A safety scanner has to look out through a narrow gap in a vehicle's body, and it needs something to stand on. The scanner weighs 0.45 kg and has a 70 mm round body. Its two ears are 4 mm thick and take M4 screws 84 mm apart, on a line through its middle.

Take the scanner's underside as datum. The steel shelf below lies 42 mm under it. On that shelf you have 120 mm along the line of the ears and 32 mm across it.

The scan plane must stay level while the vehicle drives over sills; allow 3 g, about 13 N. The space is dry and closed. We need 120 a year, two per vehicle.

The scanner needs a level seat 42 mm above a steel shelf, under very little load. A strip of 4 mm S235, laser-cut and bent into an upside-down U, does this in one piece. Steel can be welded straight to the shelf and coated with it.

The strip is 30 mm wide and 112 mm long over its legs, inside the 120 × 32 mm allowed. The legs stand outside the two screws, so the seat is supported at both ends and can't nod like a bracket with one leg. The bends have a 4 mm inside radius, equal to the sheet.

The M4 threads, 84 mm apart, are cut directly in the top. The 4 mm sheet gives one screw diameter of thread, enough for 13 N, and no nuts have to be held underneath.

The part in CadQuery (millimetres):

```python
"""Lidar stand."""

import cadquery as cq

LIDAR_Z = 150
LIDAR_EARS = 84
SHELF_T = 8
LIDAR_STAND_T = 4
CASTOR_H = 100

high, t = LIDAR_Z - CASTOR_H - SHELF_T, LIDAR_STAND_T

inside = (
    cq.Workplane("XY", origin=(0, 0, -high))
    .box(112 - 2 * t, 30, high - t, centered=(True, True, False))
    .edges("|Y and >Z")
    .fillet(t)
)

stand = (
    cq.Workplane("XY", origin=(0, 0, -high))
    .box(112, 30, high, centered=(True, True, False))
    .edges("|Y and >Z")
    .fillet(2 * t)
    .cut(inside)
    .faces(">Z")
    .workplane(origin=(0, 0, 0))
    .rarray(LIDAR_EARS, 1, 2, 1)
    .hole(4, t)
)

result = stand
```
